- One of two folding blades on a drone rotor that turns clockwise, seen from above.
- Datum: the blade's pivot, a 12 mm steel pin parallel to the rotor axis and 32 mm from it.
- The hub leaves 12 mm of height for the root. A rubber washer above it, squeezed from 1.5 to 1.2 mm, takes up small differences in height. A stop post on the hub begins 12.5 mm from the pivot, towards the rotor axis; the root must turn past it.
- The blade folds about 90 degrees either way by hand.
- Lift per blade: 48 N at 3,850 rpm in hover, 84 N at 5,100 rpm.
- Torque for the two blades: at most 3.5 N m in hover and 6.5 N m at full speed.
- Tip no further than 400 mm from the rotor axis.
- Must keep its pitch at speed, in rain and damp heat.
- 1,200 a year.

A twisted, cambered shape in these numbers calls for a mould, and glass-filled nylon gives the stiffness. The blade reaches 310 mm from its pivot, 321 mm overall with the eye, so its tip runs 342 mm from the rotor axis.

Full speed sets the root. The blade weighs about 53 g, centred some 150 mm from the axis, and pulls 0.053 x 0.15 x 534² = 2.3 kN. The eye is 22 mm across, 12 mm high and bored 12.2 mm: 20 MPa on average, with a peak near 64 expected at the bore. Its 11 mm radius clears the post. One rib above and two below lead the pull into the eye.

The chord is widest, 55 mm, at 74 mm out. Pitch falls from 14.5 degrees there to 9.5 at the tip, thickness from 4.5 to 2.7 mm. The section is thickest near a quarter of the chord, which keeps its mass near the lift and resists flutter. First mouldings must be spun damp. A 1 degree rise lets the pull offset part of the lift's bending.

CAD program (build123d, mm):

```python
"""Blade CW."""

import math
from build123d import *

BUSH_D = 12
ROOT_H, ROOT_R = 12, 11
BLADE_ROWS = [  # span, lead, trail, thickness, thickness of the edges, pitch, camber
    (0, 10.5, 10.5, 4.5, 4, 0, 0), (16, 12.5, 12.5, 4.5, 3.8, 4, 0.1), (32, 18.5, 18.5, 4.5, 3, 11, 0.8), (52, 25.5, 25, 4.5, 1.8, 14, 2.1),
    (74, 28, 27, 4.5, 0.8, 14.5, 3.1), (110, 26, 25.5, 4.5, 0.8, 14, 3.1), (160, 22, 22, 4.2, 0.8, 13.5, 2.6), (220, 18, 18, 3.6, 0.8, 12, 2.2),
    (280, 14.5, 14.5, 3, 0.8, 10.5, 1.7), (310, 12.5, 12.5, 2.7, 0.8, 9.5, 1.5)]
BLADE_CONE = 1  # degrees that the blade rises, so that its own pull bears part of the lift's bending
BLADE_CURVE = [(0, 0, 0), (0.08, 1.4, 1.9), (0.5, 1.25, 0.6), (1, 0, 0)]  # shares of the chord, the camber and the thickness
BLADE_RIB = 2.4
BLADE_UNDER_RIB = 3
BLADE_UNDER_RIBS = [(-7.5, 4.5), (7.5, 1)]  # across the blade, and the height at which each ends within it
CUT = Mode.SUBTRACT


def polar(r, angle, aside=0):
    c, s = math.cos(math.radians(angle)), math.sin(math.radians(angle))
    return r * c - aside * s, r * s + aside * c


def outline(points, plane=Plane.XY, radius=0):
    with BuildSketch(plane) as sketch:
        Polygon(*points, align=None)
        if radius:
            fillet(sketch.vertices(), radius)
    return sketch.sketch


def turned(points, axis=Axis.Z, mode=Mode.ADD):
    """Revolves a profile of (diameter, station) about X or Z."""
    flat = [(d / 2, s) if axis.direction.Z else (s, d / 2) for d, s in points]
    revolve(outline(flat, Plane.XZ), axis, mode=mode)


def between(rows, x):
    """The row at x, on smooth curves through the rows."""
    k = max(i for i in range(len(rows) - 1) if rows[i][0] <= x)
    before, a, b, after = rows[max(k - 1, 0)], rows[k], rows[k + 1], rows[min(k + 2, len(rows) - 1)]
    h = b[0] - a[0]
    t = (x - a[0]) / h
    return [(1 + 2 * t) * (1 - t) ** 2 * q + t * (1 - t) ** 2 * h * (r - p) / (b[0] - before[0]) + t * t * (3 - 2 * t) * r
            + t * t * (t - 1) * h * (s - q) / (after[0] - a[0]) for p, q, r, s in zip(before, a, b, after)]


def blade_stations():
    """Along the span: the plane of each section, with its x from the leading to the trailing edge, and its sizes."""
    tip, count = BLADE_ROWS[-1][0], 19
    for k in range(count + 1):
        span, lead, trail, thick, edge, pitch, camber = between(BLADE_ROWS, tip * (k / count) ** 1.4)
        c, s = polar(1, pitch)
        plane = Plane((span, 0, span * math.tan(math.radians(BLADE_CONE))), x_dir=(0, c, -s), z_dir=(1, 0, 0))
        yield plane, lead, trail, thick, max(edge, BLADE_ROWS[-1][4]), camber


def blade_curve(lead, trail, camber, swell=0, level=0):
    return [(f * (lead + trail) - lead, level + camber * c + swell * t) for f, c, t in BLADE_CURVE]


sections = []
for plane, lead, trail, thick, edge, camber in blade_stations():
    with BuildSketch(plane) as section:
        with BuildLine():
            for side in (1, -1):
                Bezier(*blade_curve(lead, trail, camber, side * (thick - edge) / 2, side * edge / 2))
            for x in (-lead, trail):
                Line((x, -edge / 2), (x, edge / 2))
        make_face()
    sections.append(section.sketch)
(tip, lead, trail), face = BLADE_ROWS[-1][:3], ROOT_H / 2
with BuildPart() as part:
    loft(sections)
    extrude(outline([(tip + 1, 5 - lead), (tip + 1, -lead - 2), (tip - 8, -lead - 2)]), 20, both=True, mode=CUT)
    extrude(outline([(5, 0.6), (38, 1.4), (38, 3.5), (5, face - 0.3)], Plane.XZ), BLADE_RIB / 2, both=True)  # rib on the neck
    for y, end in BLADE_UNDER_RIBS:  # two more lead the pull into the eye's flanks
        extrude(outline([(5, 0), (5, 0.3 - face), (14, 0.3 - face), (50, end)], Plane.XZ.offset(-y)), BLADE_UNDER_RIB / 2, both=True)
    turned([(0, -face), (2 * ROOT_R - 0.3, -face), (2 * ROOT_R, 0), (2 * ROOT_R - 0.3, face), (0, face)])
    Cylinder(BUSH_D / 2 + 0.1, ROOT_H, mode=CUT)

result = part.part
```
